A brake disc must slide freely along a motor shaft yet hold it against up to 28 N·m; this part connects the two. Distances run rearward from the rear bearing's inner ring, against which it sits. The shaft is 14.02 mm across, with a 5 × 5 × 32 mm key from 2 to 34 mm whose top is 9 mm from the axis, and a retaining-ring groove starts at 36 mm. A fixed bore of 28 mm surrounds the shaft up to 5.5 mm. The disc, 3 mm thick, lies at 11.9 to 14.9 mm and moves 0.3 mm; its bore will be cut to suit. Behind it, at 16.9 mm, comes an armature with a 29 mm bore, which creeps 0.2 mm forward with wear, and from 23 mm a magnet with a 28 mm bore. The disc is pushed on from the rear, inside the closed brake. Yearly need: 5,000.

Torque enters through a disc only 3 mm thick, so I spread it over 22 teeth of module 1.5. At the 16.5 mm pitch radius, 28 N·m is 1,700 N, or 77 N a tooth if all share it.

The part is C45, turned and reamed to 14 mm for a 0.02 mm press fit, then hobbed from that bore. The keyway is broached right through. The key bears over 27 × 2 mm, at 4,000 N / 54 mm² = 74 MPa.

The teeth run from 6.5 to 15.5 mm. This clears the fixed wall by 1 mm and the new armature by 1.4 mm, so wear cannot bring them together. Their rear ends are chamfered 1.2 mm to lead the disc on.

The rest is a 24 mm hub, which passes the magnet's bore with 2 mm all round and leaves 2.4 mm of steel over the keyway's corners. Its 36 mm length reaches the retaining ring.

CAD program (build123d, mm):

```python
"""Driver."""

from math import acos, cos, degrees, hypot, pi, radians, sin, tan
from build123d import *

LEAD_IN = 0.5
TAIL_D = 14
KEY_W = 5
KEYWAY_TO = 9.3
MODULE = 1.5
DRIVER_TEETH = 22
TEETH_AT = 6.5
TEETH_L = 9
TEETH_LEAD_IN = 1.2
DRIVER_L = 36
DRIVER_HUB_D = 24
DRIVER_NOSE = 1.2


def polar(r, angle):
    return r * cos(radians(angle)), r * sin(radians(angle))


def shape(corners, plane=Plane.XY):
    """The face inside an outline, with its corners rounded."""
    with BuildSketch(plane) as face:
        Polygon(*[c[:2] for c in corners], align=None)
        for radius in sorted({c[2] for c in corners if len(c) > 2}):
            spots = [c[:2] for c in corners if c[2:] == (radius,)]
            fillet([v for v in face.vertices() if any(hypot(v.X - x, v.Y - y) < 1e-5 for x, y in spots)], radius)
    return face.sketch


def toothed(play=0):
    """The driver's involute teeth, 20 degrees; play makes room all round them."""
    pitch = MODULE * DRIVER_TEETH / 2
    base, tip = pitch * cos(radians(20)), pitch + MODULE + (0.2 * MODULE if play else 0)
    root = base if play else pitch - 1.25 * MODULE

    def half_angle(r):
        pressure = acos(min(base / r, 1))
        return degrees(pi / 2 / DRIVER_TEETH + play / pitch + tan(radians(20)) - radians(20) - tan(pressure) + pressure)

    step = 360 / DRIVER_TEETH
    with BuildSketch() as wheel:
        with BuildLine():
            for middle in [90 + step * k for k in range(DRIVER_TEETH)]:
                up, down = ([polar(r, middle + side * half_angle(r)) for r in (base, pitch, tip)] for side in (-1, 1))
                gap = [polar(r, middle + step * turn + side * half_angle(base)) for r, turn, side in ((root, 0, 1), (root, 1, -1), (base, 1, -1))]
                ThreePointArc(*up)
                Line(up[2], down[2])
                ThreePointArc(*down[::-1])
                Polyline(down[0], *gap[2 * bool(play):])
        make_face()
    return wheel.sketch


def driver_outline():
    """From the bearing to the rear: (radius, z). The teeth's rear ends lead the brake disc on."""
    hub, tip, end = DRIVER_HUB_D / 2, MODULE * (DRIVER_TEETH + 2) / 2, TEETH_AT + TEETH_L
    return [(hub - DRIVER_NOSE, 0), (hub, DRIVER_NOSE), (hub, TEETH_AT), (tip - 0.3, TEETH_AT), (tip, TEETH_AT + 0.3), (tip, end - TEETH_LEAD_IN), (tip - TEETH_LEAD_IN, end),
            (hub, end), (hub, DRIVER_L - 1), (hub - 1, DRIVER_L)]


r = TAIL_D / 2
with BuildPart() as driver:
    revolve(shape([(r, LEAD_IN), (r + LEAD_IN, 0), *driver_outline(), (r + 0.2, DRIVER_L), (r, DRIVER_L - 0.2)], Plane.XZ), Axis.Z)
    extrude(toothed(), DRIVER_L, mode=Mode.INTERSECT)
    with BuildSketch():
        Rectangle(KEY_W, KEYWAY_TO, align=(Align.CENTER, Align.MIN))
    extrude(amount=DRIVER_L, mode=Mode.SUBTRACT)

result = driver.part
```
